- Covers a chain duct on a carrier's floor, and gives the cables that run the same way a place to be tied.
- Datum: the duct's top face and one end.
- Duct: 250 mm long, 68 wide, open at the top. M4 threads stand level with its top on the centreline, at 25 and 225.
- Two of the three copies pass under a frame plate, through an opening 72 wide that ends 21 above the datum. The lid must come out with that plate in place.
- Ends: a jack stands 1 mm off one end, and its flange hangs 3 mm over the duct, 3 mm above the datum. Off the other end, toward the carrier's middle, stands a cover, also 1 mm away and 4 mm higher than the datum; it can be taken off first.
- Cables: up to 8 mm thick, several side by side. None may reach the chain.
- Load: the cables' weight and the pull of their ties.
- Dust and vibration.
- 30 a year.

With a frame plate overhead the lid can't be lifted off, so it has to slide out lengthwise, toward the carrier's middle, once the cover there is off. That rules out hooks or a rim reaching down into the duct. The underside is flat, and two M4 screws hold it.

The plate is 2 mm thick and as wide as the duct. Along each side stands a rib 2 mm thick and 16 mm high, which stiffens the lid and makes a tray 64 mm wide for the cables. Total height is 18 mm, 3 mm less than the opening allows.

Each rib has five slots of 8 x 4 mm, 50 mm apart, so a tie can go in wherever a cable needs one. The ribs stop 10 mm short of both ends.

Sintered PA12 makes ribs and slots in one piece without a tool, and it insulates.

The part in CadQuery (millimetres):

```python
"""Duct lid 250. Shuts a duct once the chain is in; the cables lie between its ribs, tied through their slots. It slides out toward the carrier's middle, past x = 0. z = 0 is the ground; the datum, the duct's top face, lies at z = 84, and its end at x = 0"""

import cadquery as cq

CLEARANCE = {3: 3.4, 4: 4.5, 5: 5.5, 6: 6.6, 8: 9}
FLOOR_Z = 62
PRINT_WALL = 2
CHAIN_DUCT, CHAIN_DUCT_L, TIE_PITCH, LID_RIB = (68, 22), (250, 350), 50, 16
LEAD_IN = (10, 1.5)
DUCT_TOP = FLOOR_Z + CHAIN_DUCT[1]

ALONG = "XZ"  # for the slots through the ribs: (x, z)

length = CHAIN_DUCT_L[0]

wide, top = CHAIN_DUCT[0], DUCT_TOP + PRINT_WALL
ties = [(x, top + LID_RIB - 7) for x in range(TIE_PITCH // 2, length, TIE_PITCH)]

slots = cq.Workplane(ALONG).pushPoints(ties).rect(8, 4).extrude(wide, both=True)

lid = (
    cq.Workplane("XY", origin=(length / 2, 0, DUCT_TOP))
    .rect(length, wide)
    .extrude(PRINT_WALL)
    .faces(">Z")
    .workplane()
    .rarray(length - TIE_PITCH, 1, 2, 1)
    .hole(CLEARANCE[4])
    .faces(">Z")
    .workplane()
    .rarray(1, wide - PRINT_WALL, 1, 2)
    .rect(length - 2 * LEAD_IN[0], PRINT_WALL)
    .extrude(LID_RIB)
    .cut(slots)
)

result = lid
```
